Each jaw of our sack clamp is a 2 mm sheet, 520 mm wide, swung by two levers. Alone, the sheet would twist between the levers and its lower lip. Design the crosspiece that stops this.

From the jaw's middle:
- The levers, 5 mm plate, stand at 93 to 98 mm each way and are cut out to suit the crosspiece.
- Upright ribs with their inner faces at 140 mm each way run down to the lip. They are welded to the crosspiece's ends.
- Its back lies against the sheet. The lip is about 200 mm below it.

At full grip each rib brings 400 N from the lip. Every gram hangs on a long boom, so weight matters. It is painted with the jaw; 600 a year.

Between lever and rib this piece works in torsion: 400 N × 0.2 m = 80 N m at each end. A closed tube carries torsion with the least weight, and a square one offers flat sides to the sheet and to the levers' cut-outs.

With 20 × 20 × 3 mm the wall's centre line encloses about 270 mm². The shear stress is 80,000 / (2 × 270 × 3) = 49 MPa, comfortable for S235 beside its welds. An angle or flat of similar weight would twist far more, because its section is open.

It is sawn square to 280 mm and so fits between the two ribs, whose faces close its ends. That makes it airtight once welded, so one wall has a 4 mm vent at mid-length. There is nothing else to machine.

CAD program (CadQuery, mm):

```python
"""Knee bar. It starts at x = 0, so the jaw's middle is at x = 140; the sheet lies at +Y, and the vent faces down to the lip."""

import cadquery as cq

VENT = 4  # lets the hot air out of a tube that is welded shut
KNEE_BAR = 20
KNEE_BAR_WALL = 3
RIB_X = 140


def box_section(w, h, wall, length):
    """Cold-formed hollow section across X; its corners are twice the wall."""
    outer = cq.Workplane("YZ").rect(w, h).extrude(length).edges("|X").fillet(2 * wall)
    inner = (
        cq.Workplane("YZ")
        .rect(w - 2 * wall, h - 2 * wall)
        .extrude(length)
        .edges("|X")
        .fillet(wall)
    )
    return outer.cut(inner)


def frame_tube(w, h, wall, length):
    """A vented length of tube along X."""
    vent = cq.Workplane("XY", origin=(length / 2, 0, 0)).circle(VENT / 2).extrude(-h)
    return box_section(w, h, wall, length).cut(vent)


KNEE_BAR_TUBE = dict(w=KNEE_BAR, h=KNEE_BAR, wall=KNEE_BAR_WALL, length=2 * RIB_X)

result = frame_tube(**KNEE_BAR_TUBE)
```
